This stub shaft carries the right side of a positioner's tilting head. All distances run outward from the outer face of the head's end plate.

- End plate: S235, 10 mm thick, with a 40 mm hole. The joint must be rigid and permanent.
- 0 to 37 mm: a toothed sector with a 52 mm bore is centred on the part. The bore has a 6 mm chamfer at the end plate.
- 40 to 52 mm: fixed bronze bush for a 52 mm journal.
- 53 to 80 mm: fixed bronze bush for a 40 mm journal. Its flange face at 53 mm limits the head's side play to about 0.2 mm.
- 80.2 mm: a 2 mm retaining disc with a 9 mm hole is held on the end.
- Load: about 5 kN radial, mostly on the inner bush, from the tilt drive. Slow swings of 90°.
- 300 a year.

Two journals and a shoulder settle the shape, so it is turned from S355 bar, which welds well to the end plate.

A 10 mm spigot of 39.95 mm centres the part in the plate's hole. A 4 mm fillet weld round the body holds it to the plate's outer face, and stays within the sector's 6 mm chamfer. The body is 51.95 mm, centres the sector and runs in the inner bush. It ends at 52.8 mm, where the step down to the 39.95 mm outer journal makes a 6 mm shoulder, 0.2 mm from the bush's flange.

The inner bush's middle is 46 mm out, so 5 kN bends the root with 230 N m. That is 17 MPa in the body. Even the 40 mm spigot alone would see only 37 MPa. The diameters follow from the bearings and the shoulder, not from strength.

The step has a 0.8 mm fillet. The outer end reaches 80.2 mm and is tapped M8, 16 mm deep, so the disc tightens on the shaft and stays clear of the fixed housing.

The part in FreeCAD (millimetres):

```python
"""Right trunnion."""

import FreeCAD as App
import Part
from FreeCAD import Vector

PITCH = {3: 0.5, 4: 0.7, 5: 0.8, 6: 1, 8: 1.25, 10: 1.5, 12: 1.75}
RUN_PLAY = 0.05
END_PLAY = 0.2
SHOULDER_R = 0.8
SIDE_X = 240
SIDE_T = 5
PIVOT_T = 15
PIVOT_SPIGOT_L = 9
PIVOT_BUSH_FLANGE_T = 3
END_THREAD_L = 16
JOURNAL_D, TRUNNION_D = 40, 52
SHOULDER_X = SIDE_X + SIDE_T - PIVOT_SPIGOT_L - PIVOT_BUSH_FLANGE_T - END_PLAY
JOURNAL_END_X = SIDE_X + SIDE_T + PIVOT_T + END_PLAY
HEAD_RIGHT = 180
END_T = 10


def cylinder(d, start, end):
    return Part.makeCylinder(d / 2, end - start, Vector(0, 0, start))


def core_d(d):
    return round(d - PITCH[d] + 0.01, 1)


def tap(shape, z, d, depth):
    """Blind threads, with the core hole three pitches deeper."""
    shape = shape.cut(cylinder(d, z - depth, z))
    return shape.cut(cylinder(core_d(d), z - depth - 3 * PITCH[d], z))


def rims(shape, d, *heights):
    """The circular edges of diameter d about z at these heights."""
    return [e for e in shape.Edges
            if isinstance(e.Curve, Part.Circle) and abs(e.Curve.Radius - d / 2) < 1e-3
            and any(abs(e.Curve.Center.z - z) < 1e-3 for z in heights)]


root_x = HEAD_RIGHT

journal, body, shoulder, end = JOURNAL_D - RUN_PLAY, TRUNNION_D - RUN_PLAY, SHOULDER_X - root_x, JOURNAL_END_X - root_x
stub = cylinder(journal, -END_T, end).fuse(cylinder(body, 0, shoulder)).removeSplitter()
stub = stub.makeChamfer(1, rims(stub, journal, -END_T, end) + rims(stub, body, shoulder))
stub = stub.makeFillet(SHOULDER_R, rims(stub, journal, shoulder))
stub = tap(stub, end, 8, END_THREAD_L)

result = stub
Part.show(result)
```
